- Holds 10 litres of crop spray under a drone, between its legs. Datum: the ground under the centre; y points rearward.
- Rails: three M5 screws a side at y = 0 and ±28, 162 mm out and 338 mm up, on faces looking outward and 20° upward.
- Battery tray on top: M3 screws at x = 0 and ±88, y = ±86.
- Pump below: four M5 screws, 50 x 72 mm apart.
- Filler: S60 x 6 thread for a canister cap, reachable at the left rear as seen from the front, behind the leg.
- Outlet: 36 x 5 thread, facing down.
- About 16 kg hangs on the rail screws, five times that in a hard landing.
- Height: between 140 and 385 mm.
- It must drain fully and not leak at any fixing.
- 400 a year, with little money for tooling.

At 400 a year a rotational mould is the affordable way to a closed tank. HDPE resists the chemicals, and both necks are moulded on with their threads, then bored open.

The wall is 2.5 mm, with large radii so that it forms evenly.

Every screw goes into a metal insert in a blind moulded pocket, so none pierces the wall. Each rail insert carries 26 N standing and 130 N at 5 g. On a pocket 10 mm across and 10 mm deep that is 1.3 MPa.

The floor rises at 30° toward the rear. In front of that slope it falls 10 mm to the outlet from all sides, nowhere at less than 4°. A level floor of 226 x 168 mm around a small sump would keep about 32 ml for each millimetre of liquid left on it. The floor under the filler would hold liquid too, so it falls 3° into the tank. Only a rim up to 3 mm wide around the outlet is level; full draining still needs a test. The pump's pockets are in the 30° slope.

The filler neck starts 298 mm up, 50 mm below the deck. Liquid should reach it at about 10 litres, which a filling test must confirm. Side pads bring the wall out to the rails.

The model, in CadQuery:

```python
"""Tank."""

from math import cos, degrees, radians, tan
import cadquery as cq

SKID_X = 297
FOAM_D = 40
SKID_Z = FOAM_D / 2
LEG_TILT = 20
LEG_CLAMP_FACE = 13
RAIL_T = 4
RAIL_S = 345
RAIL_SCREW = 28
TANK_WALL, HULL_EDGE, TANK_EDGE, TANK_BLEND, TANK_BELT = 2.5, 22, 12, 3, 290
TANK_KEEL, TANK_BILGE, SLOPE_FROM, SLOPE = 197, 246, 30, 30  # the floor rises toward the filler
SLOPE_RUN = (TANK_BILGE - TANK_KEEL) / tan(radians(SLOPE))
TANK_ROWS = ((TANK_KEEL, 113, 138, SLOPE_FROM, 4), (TANK_BILGE, 121, 161, SLOPE_FROM + SLOPE_RUN, 9), (TANK_BELT, 123, 168, 168, 13), (326, 119, 122, 122, 14))
TANK_DECK = TANK_ROWS[-1][0] + HULL_EDGE
RIDGE_ROWS = ((310, 113, 125, 122), (358, 116, 123, 108))  # height, inner and outer x, half length
INSERT_FLANGE = 1
TANK_INSERT, TRAY_INSERT = (10, 10), (6, 8)  # body, length in the wall
POCKET_EDGE = 1
PAD_N = LEG_CLAMP_FACE + RAIL_T + INSERT_FLANGE  # the side pads lie this far inside the legs
PAD_TOP, PAD_BOTTOM, PAD_ROOT, PAD_HALF = 353, 215, 110, 40
FILLER_AT, FILLER_ROOT, FILLER_R, FILLER_Z, FILLER_EDGE = (-190, 150), (-85, 115), 44, (258, 298), 22
FILLER_FALL = 3  # degrees, so that the filler's floor drains into the tank
NECK, NECK_H = (55, 60, 6), 21  # root, crest and pitch of the S60 x 6 canister thread, DIN 61
NECK_TOP = FILLER_Z[1] + NECK_H
THREAD_FROM = 4
THREAD_LAND = 1.5
SUMP_Y, SUMP_FLAT, SUMP_Z, OUTLET, OUTLET_H = -30, 20, 165, (32, 36, 5), 18
SUMP_ROW = (SUMP_Z + HULL_EDGE, SUMP_FLAT, SUMP_FLAT - SUMP_Y, SUMP_FLAT + SUMP_Y, 12)  # the hull's lowest row: the floor falls to it from all sides
OUTLET_Z, NECK_LAND = SUMP_Z - OUTLET_H, 3.5
TRAY_SCREWS = (88, 86)
PUMP_X = 25
PUMP_FEET = (50, 72)


def four(x, y):
    return [(x, y), (-x, y), (-x, -y), (x, -y)]


def leg_x(z):
    return SKID_X - (z - SKID_Z) * tan(radians(LEG_TILT))


def pad_x(z):
    return leg_x(z) - (PAD_N + TANK_EDGE) / cos(radians(LEG_TILT))


def group(solids):
    return cq.Workplane().newObject(solids)


def rounded(rings, edge):
    """The convex solid through rings of points, grown all round by the radius of its edges."""
    outlines = [rings[0], rings[-1]]
    for low, high in zip(rings, rings[1:]):
        outlines += [[low[i - 1], low[i], high[i], high[i - 1]] for i in range(len(low))]
    faces = [cq.Face.makeFromWires(cq.Wire.makePolygon([cq.Vector(*p) for p in points], close=True)) for points in outlines]
    core = cq.Solid.makeSolid(cq.Shell.makeShell(faces))
    return cq.Solid.makeSolid(max(core.shell([], edge).Shells(), key=lambda s: s.Area()))


def valleys(body):
    """The sharp inside edges of a solid."""
    solid = body.val()

    def is_valley(edge):
        middle = edge.positionAt(0.5)
        n = [face.normalAt(middle) for face in body.newObject([edge]).ancestors("Face").vals()]
        return len(n) == 2 and degrees(n[0].getAngle(n[1])) > 3 and solid.isInside(middle + (n[0] - n[1]).normalized() * 0.2)

    return body.edges().filter(is_valley)


RIMS = [
    (cq.Location((*FILLER_AT, NECK_TOP)), NECK, NECK_H),
    (cq.Location((0, SUMP_Y, OUTLET_Z), (1, 0, 0), 180), OUTLET, OUTLET_H),
]


def neck_thread(size):
    """One turn of a neck's thread, from just under its rim at z = 0 downward."""
    root, crest, pitch = size
    z, foot, land = -THREAD_FROM - pitch, pitch / 4, THREAD_LAND / 2
    helix = cq.Wire.makeHelix(pitch, pitch, root / 2, center=cq.Vector(0, 0, z))
    return (
        cq.Workplane("XZ")
        .polyline([(root / 2 - 0.5, z - foot), (crest / 2, z - land), (crest / 2, z + land), (root / 2 - 0.5, z + foot)])
        .close()
        .sweep(cq.Workplane(obj=helix), isFrenet=True)
        .val()
    )


def neck(d, length, edge):
    p = cq.Workplane().circle(d / 2).extrude(-length)
    if edge:
        p = p.faces(">Z").edges().chamfer(edge)
    return p.val()


def hull_ring(z, x, front, rear, cut):
    right = [(x - cut, -front, z), (x, cut - front, z), (x, rear - cut, z), (x - cut, rear, z)]
    return right + [(-px, py, pz) for px, py, pz in reversed(right)]


def lump_rings(rows, s):
    return [[(s * a, y, z), (s * b, y, z), (s * b, -y, z), (s * a, -y, z)] for z, a, b, y in rows]


SIDES = (1, -1)


def tank_skin(inset):
    """The outside of the tank; with an inset, the room inside it."""
    hull = rounded([hull_ring(*row) for row in (SUMP_ROW, *TANK_ROWS)], HULL_EDGE - inset)
    pad_rows = ((PAD_TOP, pad_x(PAD_TOP), 117, PAD_HALF - 2), (TANK_BELT, pad_x(TANK_BELT), PAD_ROOT, PAD_HALF), (PAD_BOTTOM, PAD_ROOT + 8, PAD_ROOT - 8, PAD_HALF - 2))
    ridges, pads = [[rounded(lump_rings(rows, s), TANK_EDGE - inset) for s in SIDES] for rows in (RIDGE_ROWS, pad_rows)]

    start, end = cq.Vector(*FILLER_AT), cq.Vector(*FILLER_ROOT)
    middle, run = (start + end) * 0.5, end - start
    above_floor = (
        cq.Workplane(cq.Plane(origin=(middle.x, middle.y, FILLER_Z[0]), normal=(run.x, run.y, run.Length / tan(radians(FILLER_FALL)))))
        .workplane(offset=inset)
        .rect(400, 400)
        .extrude(100)
    )
    width = 2 * (FILLER_R - inset)
    filler = (
        cq.Workplane(cq.Plane(origin=(middle.x, middle.y, FILLER_Z[0] - FILLER_EDGE), xDir=(run.x, run.y, 0), normal=(0, 0, 1)))
        .slot2D(run.Length + width, width)
        .extrude(FILLER_Z[1] - FILLER_Z[0] + FILLER_EDGE - inset)
        .intersect(above_floor)
        .faces(">Z").edges().fillet(6.5 - inset)
        .faces("<Z").edges().fillet(FILLER_EDGE - inset)
    )
    necks = [neck(size[0] - 2 * inset, high + 2 * TANK_WALL, inset / 3).moved(rim * cq.Location((0, 0, -inset))) for rim, size, high in RIMS]

    body = group([hull])
    for blended in (filler.vals(), ridges, pads, necks):
        body = valleys(body.union(group(blended))).fillet(TANK_BLEND + inset)
    return body


LEGS = [cq.Location((0, 0, 0), (0, 0, 1), 90 - 90 * s) * cq.Location((SKID_X, 0, SKID_Z), (0, 1, 0), -LEG_TILT) for s in SIDES]
UNDER_SLOPE = cq.Location((0, SLOPE_FROM, TANK_KEEL), (1, 0, 0), SLOPE) * cq.Location((PUMP_X, SLOPE_RUN / cos(radians(SLOPE)) / 2, -HULL_EDGE))
RAIL_INSERTS = [leg * cq.Location((-PAD_N, y, RAIL_S), (0, 1, 0), 90) for leg in LEGS for y in (RAIL_SCREW, 0, -RAIL_SCREW)]
TRAY_HOLES = [(x, s * TRAY_SCREWS[1]) for s in (1, -1) for x in (-TRAY_SCREWS[0], 0, TRAY_SCREWS[0])]
TRAY_INSERTS = [cq.Location((x, y, TANK_DECK)) for x, y in TRAY_HOLES]
PUMP_HOLES = four(PUMP_FEET[0] / 2, PUMP_FEET[1] / 2)
PUMP_INSERTS = [UNDER_SLOPE * cq.Location((x, y, 0), (1, 0, 0), 180) for x, y in PUMP_HOLES]
INSERTS = RAIL_INSERTS + PUMP_INSERTS


def insert_pocket(d, length, wall):
    """The blind pocket of an insert; with a wall, the boss that closes it inside the tank."""
    r, depth, edge = d / 2 + wall, length + wall, POCKET_EDGE + 1.2 * wall
    section = cq.Workplane("XZ").lineTo(0, -depth).lineTo(r - edge, -depth).tangentArcPoint((edge, edge))
    if wall:
        root = POCKET_EDGE
        section = section.lineTo(r, -wall - root).lineTo(r + 2 * root, root - wall).lineTo(r + 2 * root, 0)
    else:
        section = section.lineTo(r, 0)
    return section.close().revolve(360, (0, 0, 0), (0, 1, 0)).val()


def insert_pockets(wall):
    return group([insert_pocket(d, length, wall).moved(place) for places, (d, length) in ((INSERTS, TANK_INSERT), (TRAY_INSERTS, TRAY_INSERT)) for place in places])


def tank_outside():
    threads = group([neck_thread(size).moved(rim) for rim, size, _ in RIMS])
    return tank_skin(0).union(threads).cut(insert_pockets(0))


def make_tank_blank():  # one moulding with both necks; no fixing goes through its wall
    room = tank_skin(TANK_WALL).cut(insert_pockets(TANK_WALL))
    return tank_outside().cut(room)


blank = make_tank_blank()
mouths = group([cq.Workplane().cylinder(4 * TANK_WALL, size[0] / 2 - NECK_LAND).val().moved(rim) for rim, size, _ in RIMS])

result = blank.cut(mouths)
```
